Design the lever through which a link rocks a machine's cradle. With the pivot axis as datum, the cradle's flat underside lies 65 mm above it and reaches 168 mm forward. The link's ball joint works at pivot height, 150 mm forward, and pushes and pulls nearly vertically. Its bolt has a 12 mm shoulder and an M10 thread; a 16 mm wide ball and a 4.3 mm spacer sit between bolt head and lever. Normal force is about 340 N, and a jam gives 2.5 kN. The cradle rocks 19° each way, so light parts are welcome. 300 a year.

A flat plate set on edge puts the link's force along its strong direction. I mill it from 15 mm 6061-T6, which keeps the rocking mass down.

The plate hangs from a 118 mm long top edge and tapers to an eye of 16 mm radius with an M10 thread. The top edge runs from 48 to 166 mm forward, so one of its two M8 screws sits almost straight above the eye and takes the pull directly.

The ball's centre lies 12.3 mm off the face, or 19.8 mm from mid-plate. In a jam that bends the eye with 2,500 × 19.8 = 49,500 N·mm. Across the hole, 22 × 15² / 6 = 825 mm³ remains, so the stress is 60 MPa, plus 8 MPa direct. 6061-T6 yields at about 240 MPa.

Two dowel holes in the top edge fix the lever length, so the screws need not locate it.

CAD program (OpenSCAD, mm):

```openscad
// Tilt arm.

$fn = 96;

PITCH = 1.25;  // M8
TAP_DRILL = 6.8;
EDGE_THREAD = 16;
DOWEL_HOLE = 13;
DOWEL_SLIP = 6.1;  // in the piece that comes off its dowels
ARM_R = 150;
CRADLE_T = 15;
CRADLE_TOP = 80;
CRADLE_UNDER = CRADLE_TOP - CRADLE_T;
ARM_TOP = [-166, -48];
ARM_EYE_R = 16;
ARM_SCREWS = [-152, -84];
ARM_DOWELS = [-134, -102];
eps = 0.01;

// Holes down from the top edge, midway through the plate.
module edge_holes(places, diameter, depth) {
    for (x = places)
        translate([x, CRADLE_UNDER, CRADLE_T / 2])
            rotate([90, 0, 0])
                translate([0, 0, -eps])
                    cylinder(d = diameter, h = depth + eps);
}

// Tapped holes, drilled three pitches deeper than their thread.
module blind_threads(places, size, depth) {
    edge_holes(places, size, depth);
    edge_holes(places, TAP_DRILL, depth + 3 * PITCH);
}

// A plate that hangs from its top edge and tapers to a round end.
module lug(left, right, centre, radius) {
    hull() {
        polygon([left, right, centre]);
        translate(centre) circle(radius);
    }
}

difference() {
    linear_extrude(CRADLE_T)
        lug([ARM_TOP[0], CRADLE_UNDER], [ARM_TOP[1], CRADLE_UNDER], [-ARM_R, 0], ARM_EYE_R);
    translate([-ARM_R, 0, -eps])
        cylinder(d = 10, h = CRADLE_T + 2 * eps);
    blind_threads(ARM_SCREWS, 8, EDGE_THREAD);
    edge_holes(ARM_DOWELS, DOWEL_SLIP, DOWEL_HOLE);
}
```
